This is the fixed inner length of a folding drone arm, which carries a rotor's full thrust of 305 N, acting upward at radius 1,098 mm, into the frame; all radii count from the aircraft's centre. It is bonded in 45.3 mm bores at radii 293 to 348 and 378 to 436, where an M4 screw enters from above at 403, and its outer end sits in a 45.1 mm clamp bore that starts at 571 and has a shoulder at 615, with a 1.5 mm insert collar in between and horizontal M4 screws at 587. Power leads run inside, one of the six must let an aerial lead with a 4 mm plug out below at 481, where the aerial's saddle is glued on over radii 462 to 500 and closes the hole, rain must drain, and 600 are needed a year.

The worst bending is at the outer edge of the inner bore: 305 N × 750 mm = 229 N m. A 45 × 2 tube has a section modulus of 2,781 mm³, so it sees 82 MPa. At the top screw hole the plain stress is 76 MPa, and about three times that at the hole's edge. 6061-T6 yields near 275 MPa and would leave little in hand there, so the tube is 7075-T6, with a yield near 500 MPa.

The piece is sawn to 320.5 mm, from radius 293 to 613.5, which leaves room for the collar. The holes are made in a jig: one on top for the node's screw, drilled 3.3 mm and tapped M4 (the model shows it as 4 mm), since the node's own hole is a clearance hole, and 4.5 mm holes through both sides for the clamp's screws. Those lie on the neutral axis, where thrust hardly stresses them.

A 5.5 mm hole below passes the aerial's plug. All six stubs have it, so they are one piece, and in the other five it is a drain. In the aerial's own stub the saddle closes it, and with no other hole rain would stand 5 mm deep behind the outer insert. So all six have a second 5.5 mm hole below, at radius 530, clear of the saddle and the clamp; the plain stress there is 62 MPa, less than at the top screw hole.

The model, in build123d:

```python
"""Arm stub. x counts outward from radius 638, where the hinge's halves meet, and z points up."""

import math
from build123d import *

def cos(angle):
    return math.cos(math.radians(angle))


UP, DOWN = (0, 0, 1), (0, 0, -1)
CLEAR = {2: 2.2, 3: 3.4, 4: 4.5, 5: 5.5, 6: 6.6}  # ISO 273 clearance holes
ARM_D, ARM_WALL = 45, 2
COLLAR_T = 1.5
APOTHEM = 370
CORNER = APOTHEM / cos(30)
NODE_SCREW = -24
STUB_START = 293
SPLIT = 638
INNER_SEAT = 23
INNER_SCREW = -51
WHIP_R = 481
DRAIN_R = 530  # between the whip's saddle and the hinge's clamp


def bore(d, start, way, depth, mode=Mode.SUBTRACT):
    """A round hole in the part being built."""
    with BuildSketch(Plane(start, z_dir=way)) as circle:
        Circle(d / 2)
    extrude(circle.sketch, depth, mode=mode)


def cross_hole(d, x, z):
    """A hole right through, along y."""
    bore(d, (x, -60, z), (0, 1, 0), 120)


def tube(d, wall, start, end):
    """A length of tube along x."""
    with BuildSketch(Plane.YZ.offset(start)) as section:
        Circle(d / 2)
        Circle(d / 2 - wall, mode=Mode.SUBTRACT)
    extrude(section.sketch, end - start)


with BuildPart() as stub:
    tube(ARM_D, ARM_WALL, STUB_START - SPLIT, -INNER_SEAT - COLLAR_T)
    bore(4, (CORNER + NODE_SCREW - SPLIT, 0, 0), UP, ARM_D)
    cross_hole(CLEAR[4], INNER_SCREW, 0)
    bore(CLEAR[5], (WHIP_R - SPLIT, 0, 0), DOWN, ARM_D)  # passes the whip's lead and its 4 mm MMCX plug in one arm, and drains the others
    bore(CLEAR[5], (DRAIN_R - SPLIT, 0, 0), DOWN, ARM_D)  # drains the whip's arm too, where the saddle closes the first hole

result = stub.part
```
